- Fixed end of the flexible link in a 12 kV breaker pole: passes 630 A from the link into a round conductor that leaves to the rear.
- Datum: the pole's vertical axis and the conductor's horizontal axis.
- Conductor: copper, 20 mm across, but turned to 19.92 mm inside the seat to leave a gap for the braze, starting 16 mm behind the pole axis; joined to the seat for good.
- Link: 44 mm wide and 6 mm thick. Its flat end lies 13 mm above the conductor's axis and reaches 31 mm behind the pole axis. It must be unscrewed from above when the interrupter is changed.
- The seat is cast into an epoxy pillar whose bore has a radius of about 28 mm up to 9 mm above the conductor's axis, and of 40 mm from there up, which makes room for the link. Keep all of it within 46 mm of the pole axis.
- A moving rod comes up to 16 mm below the conductor's axis; stay above that.
- 20 kA for 4 s.
- 4,500 a year, three per breaker.

The seat turns a round conductor into a flat face that a link can be screwed to. It is a copper block 44 mm wide, 26 high and 22 long, sawn from drawn bar, which leaves only holes to machine.

The conductor is brazed through the whole length: 3.14 x 20 x 22 = 1,380 mm², so 0.5 A/mm². The link covers 44 x 15 mm of the top less two screw holes, about 580 mm², or 1.1 A/mm². Silver plating keeps that face from oxidising.

Only 3 mm of copper lie above the bore, too little for a thread. The two M6 holes therefore stand beside it, 15 mm either side of the middle, and can go 18 mm deep.

Below the bore there are 3 mm as well, which leaves 3 mm to the moving rod. The rear of the block reaches 38 mm from the pole axis, 10 mm into the resin below the wider bore, so tightening the screws can't turn it.

The part in build123d (millimetres):

```python
"""Terminal seat. Brazed on the side conductor's end.
The origin lies on the pole's axis, 453 below the conductor's axis; y runs to the rear."""

from build123d import *

LOW = (Align.CENTER, Align.CENTER, Align.MIN)
CUT = Mode.SUBTRACT
DOWN = (0, 0, -1)
BACK = (0, 1, 0)
CONDUCTOR_Z = 453
CONDUCTOR_D = 20
SEAT_LOW, SEAT_TOP, SEAT_FROM, SEAT_TO, SEAT_SCREWS, SEAT_THREAD = 440, 466, 16, 38, [(-15, 24), (15, 24)], 18
FOIL_W = 44


def drill(d, depth, way, *places, mode=CUT):
    with Locations(*[Plane(p, z_dir=way).location for p in places]):
        Cylinder(d / 2, depth, align=LOW, mode=mode)


def block(xs, ys, zs, mode=Mode.ADD):
    with Locations((min(xs), min(ys), min(zs))):
        Box(*(abs(b - a) for a, b in (xs, ys, zs)), align=Align.MIN, mode=mode)


with BuildPart() as seat:
    block((-FOIL_W / 2, FOIL_W / 2), (SEAT_FROM, SEAT_TO), (SEAT_LOW, SEAT_TOP))
    drill(CONDUCTOR_D, SEAT_TO, BACK, (0, 0, CONDUCTOR_Z))
    drill(6, SEAT_THREAD, DOWN, *[(*p, SEAT_TOP) for p in SEAT_SCREWS])

result = seat.part
```
